From elbow to wrist, a desktop robot needs a light hollow link that carries 6.3 N across its far end and 45 N along it. With the elbow axis as datum, x forward, y left and z up, the elbow's fork is 14 mm wide and turns within an 8 mm radius; a tongue 8.6 mm wide lies inside the link with its underside at z 10, with M3 threads at x 14 and 23 and 2 mm pin holes at (10.3, 2.4) and (31, −2.4). At (158, 15.5) a cross axle is pressed in, 7 mm at the left and 6 mm at the right, between wrist cheeks 13.4 mm apart. A 3 mm cable runs through to the wrist, a 4 mm hose leaves downward near x 40, and a 3.8 mm cord leaves near x 90. The cable and hose come up into the link behind the elbow, beside the elbow's tail, 3.3 mm thick, which runs out of the link's rear to a pin at x −45.8, z −7.6. Yearly need: 1,000, for indoor use.

Light, stiff and hollow points to tube. A 13 x 14 mm 6063-T6 section with 1.5 mm walls is sawn to length, and only its ends and openings are milled. It fits between the wrist cheeks with 0.2 mm a side.

The tube's middle line runs at z 15.5, level with the wrist axle. Its underside is then at z 8.5, 0.5 mm above the elbow fork, and its floor at z 10 meets the tongue.

As a plain tube it has 1,860 mm⁴, so 6.3 N at 158 mm bends it by 6.3 x 158³ / (3 x 69,000 x 1,860) = 0.06 mm. The slots add a little.

The hose and cord slots each take only one half of the floor, and the other half stays whole but for the pin hole at x 31. At the rear the floor is open for the elbow. At the nose, top and floor are cut back between the side walls for the cable and the wrist. The axle holes differ in size, so a stepped axle can go in from the left.

The model, in FreeCAD:

```python
"""Forearm."""

import FreeCAD as App
import Part
from FreeCAD import Vector

FORE_RUN, FORE_RISE = 158, 15.5  # the forearm's tube runs above the elbow
EDGE, LEAD_IN = 0.4, 0.3
CLEAR = {1.6: 1.8, 2: 2.2, 2.5: 2.7, 3: 3.4, 4: 4.5}
DOWEL_D = 2
UP = Vector(0, 0, 1)
RIGHT = Vector(0, -1, 0)
TUBE_W, TUBE_H, TUBE_WALL = 13, 14, 1.5
TUBE_REAR = [(-27, 7), (-33, 0), (-21, -2.5), (-16.5, -7)]  # from the tube's middle line
TONGUE_SCREWS = (14, 23)
TONGUE_DOWELS = [(10.3, 2.4), (31, -2.4)]
KNUCKLE_R = 5.7
AXLE_D = 7
AXLE_NOSE = 6
HOSE_SLOT, BRANCH_SLOT, NOSE_NOTCH = (29, 54), (76, 102), (14, 4)


def oblong(x0, x1, y0, y1, z0, z1, radius):
    """A box with rounded upright edges."""
    box = Part.makeBox(x1 - x0, y1 - y0, z1 - z0, Vector(x0, y0, z0))
    upright = [e for e in box.Edges if abs(e.Vertexes[0].Z - e.Vertexes[1].Z) > 1e-6]
    return box.makeFillet(radius, upright)


def reamed(spot, way, d, depth):
    """A cutter for a reamed hole from spot along way, with a lead-in at its mouth."""
    section = [(0, 0), (d / 2 + LEAD_IN, 0), (d / 2, LEAD_IN), (d / 2, depth), (0, depth), (0, 0)]
    face = Part.Face(Part.makePolygon([Vector(r, 0, z) for r, z in section]))
    cutter = face.revolve(Vector(0, 0, 0), Vector(0, 0, 1), 360)
    cutter.Placement = App.Placement(spot, App.Rotation(Vector(0, 0, 1), way))
    return cutter


TUBE_FLOOR = FORE_RISE - TUBE_H / 2 + TUBE_WALL

half, inside, top, bottom = TUBE_W / 2, TUBE_W / 2 - TUBE_WALL, FORE_RISE + TUBE_H / 2, FORE_RISE - TUBE_H / 2

nose_top, nose_bottom = Vector(FORE_RUN, -half, top), Vector(FORE_RUN, -half, bottom)
rear = Part.makePolygon([nose_top, *[Vector(x, -half, FORE_RISE + z) for x, z in TUBE_REAR], nose_bottom])
nose = Part.Arc(nose_bottom, Vector(FORE_RUN + TUBE_H / 2, -half, FORE_RISE), nose_top).toShape()
tube = Part.Face(Part.Wire([*rear.Edges, nose])).extrude(Vector(0, TUBE_W, 0))
tube = tube.makeChamfer(EDGE, [e for e in tube.Edges if abs(abs(e.CenterOfMass.y) - half) < 1e-6])

cutters = [
    Part.makeBox(FORE_RUN + 60, 2 * inside, TUBE_H - 2 * TUBE_WALL, Vector(-50, -inside, TUBE_FLOOR)),
    oblong(-40, KNUCKLE_R + 2.2, -inside, inside, bottom, TUBE_FLOOR, 2.1),
    oblong(*HOSE_SLOT, 0, inside, bottom, TUBE_FLOOR, 2.1),
    oblong(*BRANCH_SLOT, -inside, 0, bottom, TUBE_FLOOR, 2.1),
    oblong(FORE_RUN - NOSE_NOTCH[0], FORE_RUN + 15, -inside, inside, top - TUBE_WALL, top, 2.1),
    oblong(FORE_RUN - NOSE_NOTCH[1], FORE_RUN + 15, -inside, inside, bottom, TUBE_FLOOR, 2.1),
    reamed(Vector(FORE_RUN, half, FORE_RISE), RIGHT, AXLE_D, TUBE_WALL),
    reamed(Vector(FORE_RUN, half, FORE_RISE), RIGHT, AXLE_NOSE, TUBE_W),
]
cutters += [reamed(Vector(x, y, bottom), UP, DOWEL_D, TUBE_WALL) for x, y in TONGUE_DOWELS]
cutters += [Part.makeCylinder(CLEAR[3] / 2, TUBE_WALL, Vector(x, 0, bottom), UP) for x in TONGUE_SCREWS]
for cutter in cutters:
    tube = tube.cut(cutter)

result = tube.removeSplitter()
Part.show(result)
```
